A hollow pivot for the undriven side of the robot's ankle, 120 a year. Distances run outward along the pitch axis from the ankle's centre.

It is held in the ankle's inner cross, whose 9.8 mm seat opens at 12.8 mm and has its floor at 7.2. It turns in a plain acetal ring in the shin, 10 mm bore, lying from 13.9 to 16.9. It must also keep the shin from sliding outward, with about 0.1 mm of end play. Outside the ring there is a round pit of 14.1 mm, and two pads on the shin's cover come down to 18.5. Between them the cover's inside lies at 20.0, and the lead runs off there.

A servo lead with its plug, 4.2 × 1.4 mm in section, is threaded through the middle and flexes there with every step. The ankle swings 33° forward and 24° back. A stalled drive puts up to 25 N across the pivot. It runs dry, indoors.

The lead rubs on this part all its life, so it should be a smooth plastic and not a metal edge. PA12 also takes up little moisture, which matters for a running fit. It is turned from rod in two set-ups.

The shank is 9.9 mm throughout: 0.1 mm tight in the cross's seat and a running fit in the 10 mm ring. It is 9.8 mm long, so when it stops on the seat's floor its flange lies at 17.0 mm, and that sets the 0.1 mm of end play without shims. The flange is 13 mm across and 1 mm thick, which leaves 0.5 mm to the cover's pads.

The 6.8 mm bore passes the plug, 4.4 mm over its corners, and leaves a wall of 1.55 mm. Both mouths are chamfered for the lead. On the ring's 10 × 3 mm, 25 N is 0.8 MPa, which is light for nylon on acetal.

The model, in CadQuery:

```python
"""Long idler. z runs outward from the flange's inner face, which lies 17.0 mm from the ankle's centre."""

import cadquery as cq

LEAD = 0.3
JOURNAL = 9.9
EDGE = 0.3
FLANGE_D = 13
FLANGE_T = 1
IDLER_BORE = 6.8
ANKLE_PIN_L = 9.8


def bore(body, d):
    """A round seat with a lead-in at its mouth."""
    return (
        body.faces(">Z").workplane(origin=(0, 0, 0)).hole(d)
        .faces("<Z or >Z").edges(cq.selectors.RadiusNthSelector(0)).chamfer(LEAD)
    )


def make_idler(length):
    journal = cq.Workplane("XY").circle(JOURNAL / 2).extrude(-length).edges("<Z").chamfer(EDGE)
    flange = cq.Workplane("XY").circle(FLANGE_D / 2).extrude(FLANGE_T)
    return bore(journal.union(flange), IDLER_BORE)


result = make_idler(ANKLE_PIN_L)
```
